- Forms the cable-side pivot of a robot's wrist, with the wires passing through it.
- Datum: outer face of the forearm's tine; depth counted inward.
- Tine: 8 mm thick, 40 mm bore without a chamfer at the outer face, four M4 threads on a 54 mm circle.
- Wrist bearing: 40 × 52 × 7, from 16 to 23 mm deep. The wrist's drive on the far side locates it endwise, so the bearing must be free to slide here.
- Two posts on the wrist pass through the middle and swing ±120°; their corners reach 14.8 mm from the axis. The wires are tied to one of them, 7 mm deep.
- Thin wires sweep across the outer face.
- Load at the bearing: 1.4 kN at most.
- 600 a year.

Bearing and posts leave little choice of size: 40 mm outside, and more than 29.6 mm inside. I bore it to 32 mm, which clears the posts by 1.2 mm and leaves a 4 mm wall. A cable tie with a 1 mm strap leaves only 0.2 mm of that clearance, so its head must face the axis.

That wall is ample. With the load 11.5 mm from the tine, 16 Nm on a section modulus of 3,700 mm³ gives about 4 MPa. I use C45 steel because the bearing's inner ring slides on it. It is turned from thick tube, ground and nickel plated, and measures 39.96 mm over the plating for a sliding fit.

The sleeve reaches 23.5 mm deep, just past the bearing, so all but the last 0.5 mm of the ring is supported. A 67 mm flange, 3 mm thick, takes the four screws. They are countersunk, because a raised head would catch the wires that sweep over the face. Both ends of the bore are flared for the same reason.

The 40 mm surface has a relief groove against the flange, 2 mm wide and 0.3 mm deep. Grinding cannot leave a square corner there, and the tine's bore has no chamfer to clear a radius: one of 0.4 mm would hold the flange almost 0.3 mm off the tine. The groove's own corner has a radius of 0.3 mm, which stays clear of the bore's edge. The wall is 3.7 mm under the groove. Even if the flange alone held the sleeve, with the load 19.5 mm away, 27 Nm on 3,400 mm³ would give only about 8 MPa there.

The part in CadQuery (millimetres):

```python
"""Wrist sleeve. z = 0 is the outer face of the tine and z points outward, so depths into the tine are negative. J5 is the wrist's joint."""

import cadquery as cq

CLEAR = {3: 3.4, 4: 4.5, 5: 5.5, 6: 6.6, 8: 9, 10: 11, 12: 13}
LEAD_IN = 0.5
FIT = 0.04
SUPPORT_BORE, SUPPORT_WIDTH = 40, 7  # the sealed bearing on J5's cable side; its inner ring floats on the journal
SUPPORT_SUNK = 5
FORK_HALF = 52
SLEEVE_SCREWS = (54, 4, 45)  # pitch circle, count and start angle
SLEEVE_FLANGE, SLEEVE_D, SLEEVE_BORE = (67, 3), SUPPORT_BORE, 32
SLEEVE_SCREW = (4, 10, 8.96)  # thread, length and head; countersunk, as thin wires sweep over them
SLEEVE_RELIEF = (2, 0.3, 0.3)  # the grinding relief against the flange: width, depth and corner radius
WRIST_HALF = 41

SLEEVE_END = WRIST_HALF - FORK_HALF - SUPPORT_SUNK - SUPPORT_WIDTH - LEAD_IN
SLEEVE_R = (SLEEVE_D - FIT) / 2

flange_r, flange_top = SLEEVE_FLANGE[0] / 2, SLEEVE_FLANGE[1]
bore_r = SLEEVE_BORE / 2
relief_width, relief_depth, relief_radius = SLEEVE_RELIEF
relief_r = SLEEVE_R - relief_depth
pcd, count, start = SLEEVE_SCREWS

sleeve = (
    cq.Workplane("XZ")
    .moveTo(bore_r + 2, SLEEVE_END)
    .lineTo(SLEEVE_R - LEAD_IN, SLEEVE_END)
    .lineTo(SLEEVE_R, SLEEVE_END + 1)
    .lineTo(SLEEVE_R, -relief_width)
    .lineTo(relief_r, -relief_width)
    .lineTo(relief_r, -relief_radius)
    .tangentArcPoint((relief_r + relief_radius, 0), relative=False)
    .lineTo(flange_r, 0)
    .lineTo(flange_r, flange_top - 1)
    .lineTo(flange_r - 1, flange_top)
    .lineTo(bore_r + 2.5, flange_top)
    .lineTo(bore_r, 0)
    .lineTo(bore_r, SLEEVE_END + 2)
    .close()
    .revolve(360, (0, 0), (0, 1))
)

# countersunk screw holes
result = (
    sleeve.faces(">Z")
    .workplane(origin=(0, 0, 0))
    .polarArray(pcd / 2, start, 360, count)
    .cskHole(CLEAR[SLEEVE_SCREW[0]], SLEEVE_SCREW[2], 90)
)
```
